Seen from above, this four-bladed propeller turns clockwise at up to 30,000 rpm on a racing quadcopter, where it should give about 6.5 N of thrust for 0.085 N m. It stands on a 9 mm boss round a 5 mm stud that is 15 mm long and threaded from 5 mm above the boss to its end, under a lock nut 6.8 mm high with an 11.6 mm flange; the nearest fixed part is 52.1 mm from the axis, and a plate lies 8.5 mm below the boss face. Beginners fly it outdoors in the damp, and 8,000 are needed a year.

At 30,000 rpm each blade pulls on its own root: 0.95 g × (3,142 rad/s)² × 27 mm = 250 N. That asks for a light, strong plastic, and 8,000 twisted aerofoils a year ask for a mould. PA6-GF30 keeps about 110 MPa when damp. The root has 18 mm², so it carries 14 MPa on average, and the blade thickens, measured upright, from 2.25 mm there to about 3.3 mm at the face of the hub, where the stress peaks.

The diameter is 101.6 mm, which leaves 1.3 mm to the nearest part. At 35 mm radius the blade is set at 25°, a pitch of about 103 mm. The blade thins to 1.2 mm at the tip, with a 0.6 mm trailing edge, both measured upright. At 27 mm radius the blade slopes 32.7° at that edge, which leaves 0.6 mm × cos 32.7° = 0.50 mm square to it, the thinnest that fills reliably in our moulds. An edge of 0.5 mm upright would be only 0.42 mm there.

The hub is 7 mm high. The nut therefore meets it before running out of thread, and 1.2 mm of stud shows above. Eight small cores from below thin the 4.25 mm hub wall between the blades. The blades meet the hub aslant, so the two halves of the mould part on its side between 3 and 5 mm up. The side is straight there, and the nylon shrinks clear of the mould; below that band it narrows downward by 1°, and above it upward by 1°. If it narrowed upward all the way, it would catch in the lower half under the blades by up to about 0.09 mm.

The model, in build123d:

```python
"""Propeller CW."""

import math
from build123d import *

DRAFT = 1
PROP_D, HUB_D, HUB_H, HUB_BORE, BLADES = 101.6, 13.6, 7, 5.1, 4
TAIL_T = 0.6  # measured upright, like every blade thickness here; square to the blade it leaves the 0.5 that this shop fills in glass-filled nylon
ROOT = [(4.6, (4.5, 4.9), (-4.4, 2.3), 4.4, 2), (6.2, (4.2, 5), (-4.1, 2.25), 3.5, 1.2), (7.8, (4.5, 5.25), (-4.05, 2.05), 2.9, 0.8), (9.4, (5, 5.55), (-4.25, 1.8), 2.5, 0.7),
        (11, (5.55, 5.85), (-4.5, 1.55), 2.25, TAIL_T)]
BLADE = [ROOT[-1], (19, (7.5, 6.9), (-5.7, 0.7), 1.7, TAIL_T), (27, (8, 7.4), (-6.1, 0.6), 1.5, TAIL_T), (35, (7.7, 7.6), (-6, 1.2), 1.4, TAIL_T), (43, (6.7, 7.5), (-5.5, 2.3), 1.3, TAIL_T),
         (51, (5, 7.1), (-4.8, 3.6), 1.2, TAIL_T)]
AEROFOIL = [(0.015, 0.32), (0.06, 0.58), (0.2, 0.86), (0.45, 1), (0.7, 0.88), (0.9, 0.44), (1, 0)]  # along the chord, and how full: near NACA series 16
CAMBER, TIP_R, TIP_FLARE, HUB_LEAD_IN = 0.04, 1.8, 25, 0.5
HUB_POCKET_W, HUB_POCKET_SPAN, HUB_POCKET_H = 1.9, 39, 5.2
HUB_LAND = (3, 5)  # the mould parts on the hub's side between these heights: straight there, and drafted away to both ends


def polar(radius, angle, centre=(0, 0)):
    return (centre[0] + radius * math.cos(math.radians(angle)), centre[1] + radius * math.sin(math.radians(angle)))


def lean(height, angle=DRAFT):
    return height * math.tan(math.radians(angle))


UP = (Align.CENTER, Align.CENTER, Align.MIN)


def rounded(corners, plane=Plane.XY):
    """A polygon through (x, y) or (x, y, corner radius)."""
    with BuildSketch(plane) as sketch:
        with BuildLine():
            Polyline([c[:2] for c in corners], close=True)
        make_face()
        for c in corners:
            if len(c) > 2:
                fillet(sketch.vertices().sort_by_distance((c[0], c[1], 0))[0], c[2])
    return sketch.sketch


def turned(corners):
    """The half section of a round piece, from (radius, z) corners."""
    return rounded(corners, Plane.XZ)


def camber_point(row, s, hand, rise=0):
    """A point of a blade's mean line, s = 0 at the leading edge and 1 at the trailing edge."""
    radius, (y0, z0), (y1, z1) = row[:3]
    arch = 4 * CAMBER * (y0 - y1) * s * (1 - s)
    return (radius, hand * (y0 + (y1 - y0) * s), z0 + (z1 - z0) * s + arch + rise)


def blade_section(row, hand):
    """A cambered aerofoil with a round nose and a thin trailing edge."""
    thick, tail = row[3:]
    upper, lower = ([camber_point(row, s, hand, side * (full * (thick - s * tail) + s * tail) / 2) for s, full in AEROFOIL] for side in (1, -1))
    steps = [math.sqrt(s) for s, _ in AEROFOIL]
    skin = Edge.make_spline([*upper[::-1], camber_point(row, 0, hand), *lower], parameters=[*(-t for t in steps[::-1]), 0, *steps])
    return Face(Wire([skin, Edge.make_line(lower[-1], upper[-1])]))


def blade_plan(hand):
    """Trims the tip to the disc and rounds its corners."""
    tip, (lead, _), (trail, _) = BLADE[-1][:3]
    with BuildSketch() as plan:
        add(rounded([(x, hand * y) for x, y in ((0, lead + lean(tip, TIP_FLARE)), (0, trail - lean(tip, TIP_FLARE)), (tip, trail), (tip, lead))][::hand]))
        Circle(PROP_D / 2, mode=Mode.INTERSECT)
        fillet(plan.vertices().sort_by(Axis.X)[-2:], TIP_R)
    return plan.sketch


def hub_pockets():
    """What is cored out of the hub from below, between the blades."""
    with BuildPart() as pockets:
        with Locations([polar((HUB_D + HUB_BORE) / 4, 360 * (k + 0.5) / BLADES + side * HUB_POCKET_SPAN / 2) for k in range(BLADES) for side in (1, -1)]):
            Cone(HUB_POCKET_W / 2, HUB_POCKET_W / 2 - lean(HUB_POCKET_H), HUB_POCKET_H, align=UP)
    return pockets.part


hand = -1

with BuildPart() as blade:
    for rows in (ROOT, BLADE):
        loft([blade_section(row, hand) for row in rows])
    extrude(blade_plan(hand), 2 * HUB_H, both=True, mode=Mode.INTERSECT)
bore, r, (low, high) = HUB_BORE / 2, HUB_D / 2, HUB_LAND
with BuildPart() as prop:
    revolve(turned([(bore, HUB_LEAD_IN), (bore + HUB_LEAD_IN, 0), (r - lean(low), 0), (r, low), (r, high), (r - lean(HUB_H - high), HUB_H, 0.5), (bore, HUB_H)]), Axis.Z)
    with PolarLocations(0, BLADES):
        add(blade.part)
    add(hub_pockets(), mode=Mode.SUBTRACT)

result = prop.part
```
